Vacuum channels are milled into the underside of a wafer chuck. A removable cover must close them, and opens for washing.

Datum: the chuck's middle; x lengthwise.
- The channels are 4 mm wide and run along y 0 from x -55 to 55, round a rectangle at x ±35, y ±54, and from x ±35 to ±55 at y ±30.5. A rubber strip 9 mm wide and 1 mm thick lies along them in a groove 0.8 mm deep, and must be squeezed evenly.
- The chuck will be recessed 3 mm and threaded to suit, up to 130 × 140 mm.
- An adapter seats flat against the cover from x -12 to 20, y ±25, and with a lug of y ±8 on to x 38. It seals round a vacuum port at x 31, y 0.
- Leave open: M5 screws at x 0, y ±19; a 4 mm pin at x 13, y 19; a 10 mm hole at x 8, y 33 for the 4 mm hexagon key of the stroke adjuster; light beams 6.5 mm wide at y 12.5 from x ±42 outwards.
- Vacuum 40 kPa below ambient. 120 a year.

The cover is a flat plate of 3 mm aluminium sheet, as thick as the recess is deep, so it ends flush with the chuck. Everything but the countersinks is a through contour, so it is cut from sheet in one go.

At 128 × 138 mm it reaches past the rubber strip on every side and leaves room for screws outside it. Vacuum pulls it on with only about 2,200 mm² × 0.04 = 88 N, so the screws are there for the rubber. Twenty-two M3 screws stand on both sides of the strip, so the thin plate does not bow between them.

All are countersunk from below. The adapter therefore meets a flat face, and the clamping force of the chuck's M5 screws passes straight through the plate.

The port is a plain 4 mm hole, and the area round it stays smooth for the seal. The pin gets a 4.5 mm hole. The light slots run out through the ends.

The part in CadQuery (millimetres):

```python
"""Chuck cover."""

import cadquery as cq

SIDES = (-1, 1)
CLEARANCE = {1.6: 1.8, 2: 2.4, 3: 3.4, 4: 4.5, 5: 5.5, 6: 6.6}
SUNK_HEAD = {1.6: (3, 0.9), 3: (6.72, 2)}  # countersunk: head, key


def both(x, y):
    """A place and its mirror images about both centre lines."""
    return sorted({(i * x, j * y) for i in SIDES for j in SIDES})


DOWEL_D = 4
ADJUSTER = (8, 33)
VACUUM_PORT = (31, 0)
CHUCK_L = 168
BEAM_X, BEAM_Y, BEAM_W = 42, 12.5, 6.5  # end slots for the light barriers
CHUCK_SCREWS = both(0, 19)
KEY_HOLE_D = 10
CHUCK_PIN = (13, 19)
GALLERY_W = 4
COVER_L = 128
COVER_W = 138
COVER_R = 9
COVER_T = 3
COVER_SCREWS = [*both(14, 10), *both(22, 30), *both(50, 20), *both(44, 58), *both(15, 63), (-52, -10), (52, -10)]

# Seen from below, y runs the other way.
UNDERSIDE = cq.Plane(origin=(0, 0, 0), xDir=(1, 0, 0), normal=(0, 0, -1))

slot_start = BEAM_X + BEAM_W / 2
slot_end = CHUCK_L / 2
slot_middle = (slot_start + slot_end) / 2

cover = (
    cq.Workplane("XY")
    .box(COVER_L, COVER_W, COVER_T, centered=(True, True, False))
    .edges("|Z")
    .fillet(COVER_R)
)

# What passes through chuck and cover: light slots, two screws, and the key for the stroke adjuster.
cover = (
    cover.pushPoints([(s * slot_middle, BEAM_Y) for s in SIDES])
    .slot2D(slot_end - slot_start + BEAM_W, BEAM_W)
    .cutBlind(COVER_T)
    .pushPoints(CHUCK_SCREWS)
    .circle(CLEARANCE[5] / 2)
    .cutBlind(COVER_T)
    .pushPoints([ADJUSTER])
    .circle(KEY_HOLE_D / 2)
    .cutBlind(COVER_T)
)

cover = (
    cover.pushPoints([VACUUM_PORT])
    .circle(GALLERY_W / 2)
    .cutBlind(COVER_T)
    .pushPoints([CHUCK_PIN])
    .circle(CLEARANCE[DOWEL_D] / 2)
    .cutBlind(COVER_T)
)

result = (
    cover.copyWorkplane(cq.Workplane(UNDERSIDE))
    .pushPoints([(x, -y) for x, y in COVER_SCREWS])
    .cskHole(CLEARANCE[3], SUNK_HEAD[3][0], 90)
)
```
